- A stair climber's load platform tilts on two hinges; this part is the housing of one hinge bush.
- Datum: the machine's centreline, measured outward along the hinge axis.
- Platform plates: two, each 6 mm thick, at 127–133 and 153–159. Their holes are cut to suit this part, but their rims have a radius of only 24.
- Bush: bronze, 24 outside, 30 long, with a flange 30 across and 1.5 thick at its outer end. It is pressed in from outside.
- Pin: 20 in diameter, held by the fixed frame. Its head, 26 across, fills 122.5–126.5.
- The fixed frame starts at 164 and must not be touched.
- Load: up to 7.2 kN across the axis, from the tilt actuator and the load.
- Slow swinging through 57°.
- The bush must fit after all welding is done. 600 a year.

The boss runs from 127 to 162, flush with the inner plate and 35 mm long. That holds the whole 30 mm bush, and with the 1.5 mm flange it leaves 0.5 mm to the fixed frame.

Both platform plates are welded round it, so the 7.2 kN enters the platform at two places 26 mm apart and the pin cannot rock the boss in a single thin plate. On the 20 mm pin the bush sees 7,200 / (20 × 30) = 12 MPa.

An outside diameter of 36 mm gives a 6 mm wall round the 24 mm bore and leaves 6 mm of rim on the plates. Weld heat still distorts the bore, so it is turned to 23.5 mm, reamed to 24 mm H7 once the platform is welded, and the bush pressed in last. A bore turned straight to 24 mm would leave the reamer nothing to cut where the heat has widened it. The mouths are 25 mm across, so 0.5 mm of each chamfer is left after reaming. S355 bar welds to the plates without special care; the chamfers at the bore lead the bush in.

The model, in FreeCAD:

```python
"""Hinge boss. z = 0 at its outer end, 162 from the machine's centreline; z points outward."""

import FreeCAD as App
import Part
from FreeCAD import Vector

TRACK_Y = 210
BEAM_HALF = 40
PLATE = 6
UNIT_HALF = BEAM_HALF + PLATE
CHEEK_Y = TRACK_Y - UNIT_HALF
BUSH_D = 24
BORE_D = BUSH_D - 0.5  # as turned; reamed to 24 H7 once the platform is welded
POST_Y = 148
SOCKET_SIZE = 30
RAIL_INNER = POST_Y - SOCKET_SIZE / 2
BOSS_D = 36
BOSS_Y = (RAIL_INNER - PLATE, CHEEK_Y - 2)


def rims(shape, diameter):
    """The circular edges of the given diameter."""
    return [e for e in shape.Edges if isinstance(e.Curve, Part.Circle) and abs(e.Curve.Radius - diameter / 2) < 1e-6]


length = BOSS_Y[1] - BOSS_Y[0]
base = Vector(0, 0, -length)
sleeve = Part.makeCylinder(BOSS_D / 2, length, base).cut(Part.makeCylinder(BORE_D / 2, length, base))
sleeve = sleeve.makeChamfer(0.5, rims(sleeve, BOSS_D))
sleeve = sleeve.makeChamfer(0.75, rims(sleeve, BORE_D))

result = sleeve
Part.show(result)
```
